A loop of seedling cups hangs on a roller chain that runs round two equal wheels. We need the toothed wheel.
- Chain 10B: pitch 15.875 mm, rollers 10.16 mm, 9.65 mm between the inner plates.
- The two straight runs of chain lie 202 mm apart, pin to pin.
- The wheel goes on a steel hub with a 38 mm seat and a shoulder of 42 mm, and is joined to it for good.
- The cups' walls pass 109 mm from the axis, at the wheel's height.
- Speed about 7 rpm; torque up to 20 N m.
- Wet soil and water drip on it. Keep it light.
- 600 a year.

Runs 202 mm apart at this pitch mean 40 teeth: the pitch circle is then 202.3 mm. One tooth fewer or more would shift it by 5 mm.

At 7 rpm and 20/0.101 = 200 N of chain pull, laser-cut teeth are accurate and strong enough, so hobbing isn't needed. The wheel is a flat disc of 8 mm S235, which leaves 0.8 mm to the chain's plates on each side. It is welded to the hub and then zinc plated against the wet. The bore is 38.2 mm, to drop over the seat and rest on the shoulder.

The tips end at 208 mm across, about 5 mm from the passing cups.

Six windows of 48 mm, on a radius of 59 mm, take out weight. They leave spokes 11 mm wide, 13 mm of rim under the teeth and 16 mm round the bore, ample for 200 N.

The model, in CadQuery:

```python
"""Cup sprocket."""

from math import cos, pi, radians, sin
import cadquery as cq

SIDES = (-1, 1)  # left, right


def polar(r, angle, about=(0, 0)):
    return (about[0] + r * cos(radians(angle)), about[1] + r * sin(radians(angle)))


CHAIN_10B = {"pitch": 15.875, "roller": 10.16, "inner": 9.65, "height": 14.7, "plate": 1.7, "pin": 5.08}
CUP_TEETH = 40


def pitch_radius(chain, teeth):
    return chain["pitch"] / 2 / sin(pi / teeth)


def tip_diameter(chain, teeth):
    return round(2 * pitch_radius(chain, teeth) + 0.55 * chain["roller"])


def sprocket_gap(chain, teeth, thickness):
    """The gap of a sprocket to ISO 606 that lies on x."""
    r, seat, far = pitch_radius(chain, teeth), 0.51 * chain["roller"] + 0.05, 0.55 * chain["roller"]
    half = 60 - 45 / teeth
    ends = [polar(seat, 180 - way * half, (r, 0)) for way in SIDES]
    tips = [polar(1.5 * far, way * (90 - half), p) for way, p in zip(SIDES, ends)]
    return (
        cq.Workplane("XY")
        .moveTo(*ends[0])
        .threePointArc((r - seat, 0), ends[1])
        .lineTo(*tips[1])
        .lineTo(*tips[0])
        .close()
        .extrude(thickness)
    )


def plate_sprocket(chain, teeth, thickness, windows):
    r = pitch_radius(chain, teeth)
    piece = (
        cq.Workplane("XY")
        .circle(tip_diameter(chain, teeth) / 2)
        .circle(38.2 / 2)
        .polarArray(round(r / 2 + 8), 0, 360, 6)
        .circle(windows / 2)
        .extrude(thickness)
    )
    gap = sprocket_gap(chain, teeth, thickness)
    for k in range(teeth):
        piece = piece.cut(gap.rotate((0, 0, 0), (0, 0, 1), 360 * k / teeth))
    return piece


result = plate_sprocket(CHAIN_10B, CUP_TEETH, 8, 48)
```
